This part centres a bore gauge sideways in bores of 50 to 100 mm. It touches the wall on both sides of the moving contact and slides back against a spring.

Datum is the front face of the head's nose. The nose is 7.95 mm across and 15.5 mm long, ending at a 10 mm step. A bush flange, 14.6 mm across and 0.8 mm thick at its rim, sits on the datum face and stops you going forward. From 16.5 to 26.8 mm behind the datum the head has two upright flats, 11.95 mm apart. The spring is 10.3 mm inside and 11.7 outside; it needs its seat on you 3.0 mm behind the datum, and pushes with 4 to 8.5 N.

Travel is 8 mm. The contact's tip stands 2.75 mm ahead of the datum when measuring. The fitter rocks the gauge a few degrees. Stay within 10 mm below the axis, for blind bores. One end may take 80 N. Oil and chips; 2,000 a year.

The wall pushes on one end first, and that must not jam the slide. The ridges' rounded crests are centred 16.1 mm off the axis. The hub's bore bears over only 7.5 mm, which would lock at a friction of 7.5 / 32.2 = 0.23. Two cheeks reaching back to the head's flats make the bearing 18.5 mm long, and the limit 0.57.

Only the cheeks' last 3.5 mm touch. Ahead of that they are relieved to 13 mm apart, which clears the spring. The 10 mm hub centres the spring and takes the 80 N on the nose's step.

The body is 34 by 18 mm and 4 mm thick, with a 15 mm recess that takes the flange. The ridges are crowned to a 28 mm radius over their height, so the gauge can rock.

This shape would be slow to mill from solid, so it is investment cast in 420 stainless. Bore and cheeks are cut in one set-up, the ridges hardened, and the bore ground to 8.00 mm.

The model, in FreeCAD:

```python
"""Guide. z runs forward along the measuring axis and y up; the datum, the nose's front face, lies at z = 24.5."""

import FreeCAD as App
import Part
from FreeCAD import Vector

NOSE_D = 8
NOSE_ROOT = 9
NOSE_END = 24.5
FLATS = 12
GUIDE_W, GUIDE_H, GUIDE_FACE, GUIDE_BACK, GUIDE_RECESS = 34, 18, 25.5, 21.5, 15
RIDGE_FOOT, RIDGE_W, RIDGE_CREST, RIDGE_CROWN, RIDGE_R, RIDGE_BLEND = 12, 2.2, 28.5, 28, 0.9, 2
GUIDE_HUB_D, GUIDE_TRAVEL = 10, 8
CHEEK_END, CHEEK_H, CHEEK_T, CHEEK_PAD, CHEEK_RELIEF = 6, 6, 2.5, 3.5, 0.5  # with its cheeks the guide bears over 18.5


def prism(outline, height):
    """An outline of (x, z) points, extruded along y and centred on y = 0."""
    points = [Vector(x, -height / 2, z) for x, z in outline]
    return Part.Face(Part.makePolygon(points + points[:1])).extrude(Vector(0, height, 0))


def guide_casting(stock=0):
    """The bridge with its two crowned ridges, the hub, and the cheeks that run on the head's flats and keep it square."""
    side, top = GUIDE_W / 2, RIDGE_CREST + 1
    pad, inner, outer = FLATS / 2 - stock, FLATS / 2 + CHEEK_RELIEF, FLATS / 2 + CHEEK_T

    half = [(side, GUIDE_BACK), (side, top), (side - RIDGE_W + 0.8, top), (RIDGE_FOOT, GUIDE_FACE)]
    crown = Part.makeCylinder(RIDGE_CROWN, GUIDE_W + 2)
    crown = crown.rotated(Vector(0, 0, 0), Vector(0, 1, 0), 90)
    crown = crown.translated(Vector(-side - 1, 0, RIDGE_CREST - RIDGE_CROWN))
    guide = prism(half + [(-x, z) for x, z in reversed(half)], GUIDE_H).common(crown)

    guide = guide.makeFillet(RIDGE_R, [e for e in guide.Edges if not isinstance(e.Curve, Part.Line)])
    feet = [
        e for e in guide.Edges
        if abs(e.CenterOfMass.z - GUIDE_FACE) < 1e-4 and abs(abs(e.CenterOfMass.x) - RIDGE_FOOT) < 1e-4
    ]
    guide = guide.makeFillet(RIDGE_BLEND, feet)

    hub_end = NOSE_ROOT + GUIDE_TRAVEL
    hub = Part.makeCylinder(GUIDE_HUB_D / 2, GUIDE_BACK - hub_end, Vector(0, 0, hub_end))
    hub = hub.makeChamfer(0.2, [e for e in hub.Edges if abs(e.CenterOfMass.z - hub_end) < 1e-4])
    cheek = prism([
        (pad, CHEEK_END), (outer, CHEEK_END), (outer, GUIDE_BACK), (inner, GUIDE_BACK),
        (inner, CHEEK_END + CHEEK_PAD), (pad, CHEEK_END + CHEEK_PAD),
    ], CHEEK_H)
    guide = guide.fuse([hub, cheek, cheek.mirror(Vector(0, 0, 0), Vector(1, 0, 0))])

    back = [f for f in guide.Faces if abs(f.CenterOfMass.z - GUIDE_BACK) < 1e-4][0]
    roots = [w for w in back.Wires if not w.isSame(back.OuterWire)]
    return guide.makeFillet(0.5, [e for root in roots for e in root.Edges])


bore = Part.makeCylinder(NOSE_D / 2, GUIDE_FACE - CHEEK_END, Vector(0, 0, CHEEK_END))
recess = Part.makeCylinder(GUIDE_RECESS / 2, GUIDE_FACE - NOSE_END, Vector(0, 0, NOSE_END))
result = guide_casting().cut(bore).cut(recess)
Part.show(result)
```
